A driven drum carries web past a plasma source. Its front end is open, and six screws that hold the drum to its spindle lie inside. This part closes that end.

- The drum is an aluminium tube of 200 mm outside diameter. Its front end has a seat of 182 mm bore, 12 mm deep, ending at a shoulder of 180 mm bore.
- Nothing may stand out in front of the drum's end face.
- The cover must stay in place while the drum turns at 48 rev/min and grows warm, with no loose fasteners near the web.
- It must come out again from the front for service, without damage to the drum.
- Quantity: ten a year.

A press fit needs no fasteners, so the cover is a plain disc. I make it of aluminium like the drum: both grow alike when warm, and the grip stays. 6061-T6 is turned from a sawn slice and anodised.

The disc measures 182.1 mm, 0.1 mm more than the seat. The general tolerance of ISO 2768-m, ±0.5 mm, would leave the disc loose or too big to press in. So I tolerance the disc js7 and ask the drum's designer for JS7 on the seat, ±0.023 mm each, measured after anodising. The grip is then 0.054 to 0.146 mm. Even if the drum's wall took up all of the largest, its hoop stress would be 0.146 / 182 × 69,000 = 55 MPa, far below yield.

It is 12 mm thick, so it fills the seat from the shoulder to the end face and, at these sizes, stands flush. The general tolerance, ±0.2 mm on the disc's thickness and on the seat's depth, could still let it stand out by 0.4 mm. So I tolerance the disc 11.8 to 12.0 mm thick and ask the drum's designer for a seat 12.0 to 12.2 mm deep; the disc then lies flush or up to 0.4 mm inside. A 0.5 mm chamfer on the inner edge leads it in, and leaves 0.55 mm a side to bear on the shoulder. A chamfer of 1 mm would take away the stop: it would cut the inner face back to 180.1 mm, so only 0.05 mm a side would bear, and the press could drive the disc in too deep. Pressed home, it offers nothing to grip, so the middle has an M10 thread for a puller.

The part in FreeCAD (millimetres):

```python
"""Drum cover."""

import FreeCAD as App
import Part
from FreeCAD import Vector

DRUM_D = 200
DRUM_WALL = 10
COVER_T = 12  # toleranced 11.8 to 12.0
LIGHT_GRIP = 0.1  # disc js7 in a seat JS7, both after anodising

DRUM_SEAT = DRUM_D - 2 * DRUM_WALL + 2


def roller_cover(d):
    """A puller screws into its middle."""
    disc = Part.makeCylinder(d / 2, COVER_T)
    rims = [e for e in disc.Edges if isinstance(e.Curve, Part.Circle)]
    disc = disc.makeChamfer(0.5, rims)  # the inner face must still reach the shoulder
    return disc.cut(Part.makeCylinder(10 / 2, COVER_T + 2, Vector(0, 0, -1)))


def make_drum_cover():
    return roller_cover(DRUM_SEAT + LIGHT_GRIP)


result = make_drum_cover()
Part.show(result)
```
